Each upper corner of our underwater robot needs a smooth cover that also holds a buoyancy block. The robot has four such corners, mirrored left to right and front to back, and we build five robots a year.

Measure x from the robot's middle, y inward from the side panel's inner face, and z from the top of the deck that the cover stands on. Screws come through the panel at x = 100 and 180, z = 9; they are 4.2 mm tapping screws that reach 10 mm past it. Free room runs from x = 68 to 228, to y = 100 and to z = 124.

The largest block is 143 mm long, 64 mm wide and 106 mm high, with its outer upper corner sawn off by 75 x 75 mm. It is glued under the cover's roof, midway across, and pushes up with about 7 N. The space floods through a 42 x 66 mm window in the deck, down to 25 m, and no air may stay trapped.

Since the space floods, the cover carries no pressure, only 7 N of lift and knocks. A 2 mm shell is enough. Twenty a year will not pay for a mould, so it is printed in PA12 powder and dyed.

The shell is 148 x 94 x 122 mm and open below. A 77 mm curve at the outer end follows the block's sawn corner, and the long upper edges are rounded by 14 mm so that they do not catch.

The screws need more than 2 mm of plastic, so bosses 11 mm in diameter reach 11 mm inward, with 3.3 mm pilot holes. They end 4 mm short of the block. Both sides have them, though only one side is used: that way one part fits all four corners when turned.

Two 4 mm holes in the inner end wall, just under the roof and beside the block, let the air out but for a film of about 1 mm.

The part in CadQuery (millimetres):

```python
"""Fairing. x = 0 is its inner end, 78 mm from the robot's middle; y = 0 is the middle of its width, 47 mm from the side panel's inner face; z = 0 is the top of the deck."""

import math

import cadquery as cq

PANEL_T = 12
SHELF_Z = 118
SHELF_TO = 226
SHELF_TOP = SHELF_Z + PANEL_T
FAIRING_SCREWS_X = (100, 180)
FAIRING_SCREW_Z = SHELF_TOP + 9
FAIRING_FROM, FAIRING_W, FAIRING_H, FAIRING_R, FAIRING_WALL, FAIRING_RIM = 78, 94, 122, 77, 2, 11
FAIRING_L = SHELF_TO - FAIRING_FROM
FOAM_W = 64
SIDES = (-1, 1)


def fairing_body(inset, sunk):
    length, height = FAIRING_L - inset, FAIRING_H - inset
    bend = (FAIRING_R - inset) * math.sqrt(0.5)
    return (
        cq.Workplane("XZ")
        .moveTo(length, FAIRING_H - FAIRING_R)
        .lineTo(length, -sunk)
        .lineTo(inset, -sunk)
        .lineTo(inset, height)
        .lineTo(FAIRING_L - FAIRING_R, height)
        .threePointArc(
            (FAIRING_L - FAIRING_R + bend, FAIRING_H - FAIRING_R + bend),
            (length, FAIRING_H - FAIRING_R),
        )
        .close()
        .extrude(FAIRING_W / 2 - inset, both=True)
        .faces("|Y")
        .edges("not (<X or <Z)")
        .fillet(14 - inset)
    )


part = fairing_body(0, 0).cut(fairing_body(FAIRING_WALL, 1))

for side in SIDES:
    screws = cq.Workplane("XZ", origin=(0, side * FAIRING_W / 2, 0)).pushPoints(
        [(x - FAIRING_FROM, FAIRING_SCREW_Z - SHELF_TOP) for x in FAIRING_SCREWS_X]
    )
    part = part.union(screws.circle(5.5).extrude(side * FAIRING_RIM))
    part = part.cut(screws.circle(1.65).extrude(side * FAIRING_RIM))

vents = (  # lets the air out
    cq.Workplane("YZ")
    .pushPoints([(k * (FOAM_W / 2 + 3), FAIRING_H - FAIRING_WALL - 3) for k in SIDES])
    .circle(2)
    .extrude(FAIRING_WALL + 1, both=True)
)

result = part.cut(vents)
```
